The two rear legs of the drone need a tie low down, near the skids. Measure from the middle between the legs. Their rear faces lie in one plane, which leans 18° from upright, and each has a 5.5 mm hole for an M5 bolt, 429.7 mm to either side. The legs are 34.9 mm wide and splay 13° outward toward the ground; nothing should stick out past their outer edges, where it would catch hoses.

On landing, 690 N on each foot pushes the legs apart with about 160 N. The heavier case is handling: crews lift the tail by this part to turn the aircraft, which means 450 N upward at the middle. It gets wet and muddy. One per aircraft, 60 a year.

Lifting the tail decides the section: 450 N in the middle of 859 mm makes 97 N m. A 6061 box tube of 25.4 × 12.7 mm with a 1.6 mm wall, set with its tall side along the legs, has moduli of 684 and 433 mm³. The legs' plane leans 18°, so the lift gives 97,000 × (cos 18° / 684 + sin 18° / 433) = 204 MPa, still under the alloy's yield. The pull of 160 N hardly counts.

The ends are sawn at 13° to follow the legs, 15 mm beyond the bolts, and so stay within the legs' edges.

A bolt drawn through both walls would crush a thin tube. I drill 5.5 mm only in the wall that lies on the leg, and 10 mm in the wall facing away. The bolt's head passes through the large hole and clamps the near wall alone, with no sleeve. Sawing and drilling is all the work there is; the bar is deburred by hand and anodised.

CAD program (build123d, mm):

```python
"""Crossbar."""

import math
from build123d import *

CLEAR = {3: 3.4, 4: 4.5, 5: 5.5, 6: 6.6, 8: 9}
BOTH = (1, -1)
LEG_TOP = (279, 285)
LEG_SPLAY = 13
LEG_BAR_BOLT = 670
CROSSBAR, KEY_HOLE_D = (25.4, 12.7), 10
RAIL_WALL = 1.6


def facing(point, way):
    """The place of a screw, nut or hole whose +Z points that way."""
    return Location(Plane(origin=point, z_dir=way))


CROSSBAR_BOLT_X = LEG_TOP[0] + LEG_BAR_BOLT * math.sin(math.radians(LEG_SPLAY))
CROSSBAR_END = CROSSBAR_BOLT_X + 15

with BuildPart() as bar:
    with BuildSketch(Plane.YZ):
        Rectangle(CROSSBAR[1], CROSSBAR[0])
        Rectangle(CROSSBAR[1] - 2 * RAIL_WALL, CROSSBAR[0] - 2 * RAIL_WALL, mode=Mode.SUBTRACT)
    extrude(amount=CROSSBAR_END + 10, both=True)
    for s in BOTH:
        split(bisect_by=Plane((s * CROSSBAR_END, 0, 0), z_dir=(s, 0, math.tan(math.radians(LEG_SPLAY)))), keep=Keep.BOTTOM)
    with Locations([facing((s * CROSSBAR_BOLT_X, -CROSSBAR[1] / 2, 0), (0, -1, 0)) for s in BOTH]):
        CounterBoreHole(CLEAR[5] / 2, KEY_HOLE_D / 2, 3)

result = bar.part
```
